A camera shows its number on a small e-paper display on the side of its yoke. This piece holds the display against the curved skin and frames it neatly.

Datum: the vertical turning axis, and the display's middle at height 134.3.

- Display glass 29 x 59 x 1, upright, outer face 61.1 from the axis; its driver board is 1 mm thick behind it. The image, about 24 x 48.5, lies 2.7 above the middle.
- The skin there is a drum of 59.6 radius, 2.2 thick, leaning in 0.75° with height.
- The opening in the skin is 62.3 high and 33.3 wide at its outer edges, narrowing at 15° a side to 32.2 wide at its inner edges. Its corners are rounded, about 2.4 in radius outside and 1.8 inside.
- No screw or gate mark may show.
- Handling only, indoors.

Volume: 4,000 a year.

The frame bridges a flat display and a round skin, so its back is curved to the drum and its front is flat. Moulded PC-ABS gives both in one piece.

It is 41 x 71.6 with 8 mm corners, wide enough to cover the opening and leave a taped border. A raised bezel ends 62.4 from the axis, 1.3 in front of the glass. Its window is 24.6 x 49, set 2.7 high to match the image, with sides flared 15° so they shade it less at an angle: the image is clear to about 25° off square, and at 45° loses about 0.7 at its edge.

The display drops into a 30.4 x 60.4 pocket from behind. Nothing in the frame holds or centres it there: the pocket leaves 0.7 all round, but the window only about 0.3 round the image. So it is glued to the bezel's back before the frame goes on the skin, with its image centred in the window by eye: a black test picture, which e-paper keeps without power, shows where the image lies. Four tabs, about 1 thick and 12 long, enter the skin's opening and locate the frame by its rounded corners while the tape grips. The long borders are up to 5 mm deep over the curve, so they are cored from behind to avoid sink marks. Cores there alone would leave the four corners solid, about 4 deep beside walls of about 1.5, and these could still sink. Even cores that ran on to 10 from the middle of the short borders would leave up to 2.8 at the top, where the skin leans in. So one core runs all round, 1.4 short of the front; at the bottom it runs out about 6 from the middle, where the frame is no deeper than 1.4. The tape keeps a rim about 1.5 wide outside the core, some 300 mm² in all. Frame and display weigh about 12 g, and at 60 cm² a kilogram, a usual rule for a lasting load on foam tape, they need about 70 mm².

The part in FreeCAD (millimetres):

```python
"""Display frame."""

import math
import FreeCAD as App
import Part
from FreeCAD import Vector

MOULD_DRAFT = 1
TILT_Z = 166.3
YOKE_R = 60.3
YOKE_WAIST = 78.8
YOKE_LEAN = 0.75
LABEL_Z, LABEL_PAD, LABEL_BEZEL, LABEL_Y = 134.3, (41, 71.6, 8), (33.6, 63.6, 2.5), (61.1, 62.4)
LABEL_WINDOW = (24.6, 49, 2.7)
LABEL_ROOM = (30.4, 60.4)
LABEL_TAB = (12, 22.8)  # length, distance from the middle


def tan(angle):
    return math.tan(math.radians(angle))


def corners(x, y):
    return [(-x, -y), (x, -y), (x, y), (-x, y)]


def oblong(w, h, r, y):
    """A rectangle upright at y, centred on the label, with its corners rounded to r."""
    centres = [Vector(x, y, LABEL_Z + z) for x, z in corners(w / 2 - r, h / 2 - r)]
    if not r:
        return Part.makePolygon(centres + centres[:1])
    arcs = []
    for i, centre in enumerate(centres):
        angles = [math.radians(180 + 90 * i + a) for a in (0, 45, 90)]
        arcs.append([centre + Vector(r * math.cos(a), 0, r * math.sin(a)) for a in angles])
    edges = []
    for arc, following in zip(arcs, arcs[1:] + arcs[:1]):
        edges.append(Part.Arc(*arc).toShape())
        edges.append(Part.LineSegment(arc[2], following[0]).toShape())
    return Part.Wire(edges)


def blend(*sections):
    """Straight walls from each section to the next."""
    return Part.makeLoft(list(sections), True, True)


def block(w, h, r, root, tip, draft=MOULD_DRAFT):
    """A drafted rib, lug or core, w by h at its tip."""
    grow = abs(tip - root) * tan(draft)
    return blend(oblong(w + 2 * grow, h + 2 * grow, r and r + grow, root), oblong(w, h, r, tip))


def yoke_radius(z):
    return YOKE_R - (z - YOKE_WAIST) * tan(YOKE_LEAN)


def drum():
    """All that lies within the skin's outer face, from the waist up."""
    top = TILT_Z + 35
    return Part.makeCone(YOKE_R, yoke_radius(top), top - YOKE_WAIST, Vector(0, 0, YOKE_WAIST))


(w, h, r), (face, top) = LABEL_PAD, LABEL_Y

# runs round behind the borders, between walls of about 1.5
core = block(w - 3.1, h - 3.1, r - 1.55, face - 6, face - 1.4)
core = core.cut(block(LABEL_ROOM[0] + 3.1, LABEL_ROOM[1] + 3.1, 2.5, face - 1.4, face - 6))

frame = blend(
    oblong(w, h, r, face - 6),
    oblong(w - 0.3, h - 0.3, r - 0.15, face - 0.6),
    oblong(w - 2.2, h - 1.6, r - 0.9, face),
)
frame = frame.fuse(block(*LABEL_BEZEL, face, top, 12)).removeSplitter()
frame = frame.cut(drum())

# tabs that locate it in the skin's opening
tab = block(1.1, LABEL_TAB[0], 0, face - 1, face - 5)
tabs = [tab.translated(Vector(x, 0, z)) for x, z in corners(LABEL_ROOM[0] / 2 + 0.45, LABEL_TAB[1])]
frame = frame.multiFuse(tabs).removeSplitter()

frame = frame.cut(core)  # cored from behind, corners too, so that nothing sinks
frame = frame.cut(block(*LABEL_ROOM, 0.6, face - 6, face))
window = block(*LABEL_WINDOW[:2], 0.5, top, face, 15)
frame = frame.cut(window.translated(Vector(0, 0, LABEL_WINDOW[2])))

result = frame.removeSplitter()
Part.show(result)
```
